Oil mist and dust must stay out of a robot's hollow upper arm, whose long side cover comes off for cable work. Please design the seal for that joint; we build 300 robots a year.

Put the origin on the shoulder axis, with X toward the elbow. The joint's outline is a band round two circles: radius 145 mm at X 0 and 133 mm at X 500. The arm's face is flat from there in to openings of radius 100 mm at the shoulder and 92 mm at the elbow, with a smaller one between. The cover meets it on a rim about 5 mm wide, with screw bosses inside. The cover's edge follows the arm's, except toward the elbow: at X 400 it lies 1.7 mm further in, and by X 500 it is back in line.

Ten M5 screws stand at (−107.3, ±75.1), (30, ±130), (215, ±126), (385, ±121) and (597.5, ±68.3). The closed joint leaves 0.8 mm. There is no pressure difference.

NBR resists the oil mist, and a flat joint needs only a flat seal. A steel-rule die cuts the outline, window and holes from sheet in one stroke.

The sheet is 1 mm thick, so the 0.8 mm joint squeezes it by 20%. Its outer edge stays 1 mm inside the arm's outline. From X 394 to 443 the cover's edge lies further in than that, so up to 0.7 mm of rubber shows on both sides. The seal doesn't suffer, because the rim there bears on rubber over its full width. Elsewhere the edge doesn't show or catch.

The band is 21 mm wide all round. A strip only as wide as the cover's rim would miss the screws. This one takes in all ten 5.5 mm holes and keeps more than 4 mm of rubber between each hole and the inner edge. The screws therefore locate the gasket while the cover goes on. The single large window leaves the arm's openings clear for cables.

The part in FreeCAD (millimetres):

```python
"""Arm gasket."""

import math
import FreeCAD as App
import Part
from FreeCAD import Vector

ARM_LENGTH = 500
CLEARANCE = {3: 3.4, 4: 4.5, 5: 5.5, 6: 6.6, 8: 9, 10: 11, 16: 18}
GASKET = 1


def polar(r, degrees, x=0, y=0):
    return x + r * math.cos(math.radians(degrees)), y + r * math.sin(math.radians(degrees))


def both_sides(points):
    return [(x, side * y) for x, y in points for side in ((1, -1) if y else (1,))]


def grown(circles, by):
    return [(x, y, r + by) for x, y, r in circles]


ARM_OUTLINE = [(0, 0, 145), (ARM_LENGTH, 0, 133)]
ARM_COVER_HOLES = both_sides([polar(131, 145), (30, 130), (215, 126), (385, 121), polar(119, 35, ARM_LENGTH)])


def outline(circles):
    """The face inside a band stretched round circles (x, y, r), which are listed anticlockwise."""
    following = circles[1:] + circles[:1]
    ways = [math.degrees(math.atan2(b[1] - a[1], b[0] - a[0]) - math.acos((a[2] - b[2]) / math.dist(a[:2], b[:2]))) for a, b in zip(circles, following)]
    edges = []
    for (x, y, r), (u, v, s), come, go in zip(circles, following, ways[-1:] + ways, ways):
        start, middle, end = [Vector(*polar(r, come + (go - come) % 360 * part, x, y), 0) for part in (0, 0.5, 1)]
        edges.append(Part.Arc(start, middle, end).toShape())
        edges.append(Part.LineSegment(end, Vector(*polar(s, go, u, v), 0)).toShape())
    return Part.Face(Part.Wire(edges))


def prism(circles, z0, z1):
    return outline(circles).translated(Vector(0, 0, z0)).extrude(Vector(0, 0, z1 - z0))


circles = grown(ARM_OUTLINE, -1)
window = grown(ARM_OUTLINE, -22)
holes = ARM_COVER_HOLES
screw = 5

result = prism(circles, 0, GASKET).cut(prism(window, -1, GASKET + 1))
for x, y in holes:
    result = result.cut(Part.makeCylinder(CLEARANCE[screw] / 2, GASKET + 2, Vector(x, y, -1)))

Part.show(result)
```
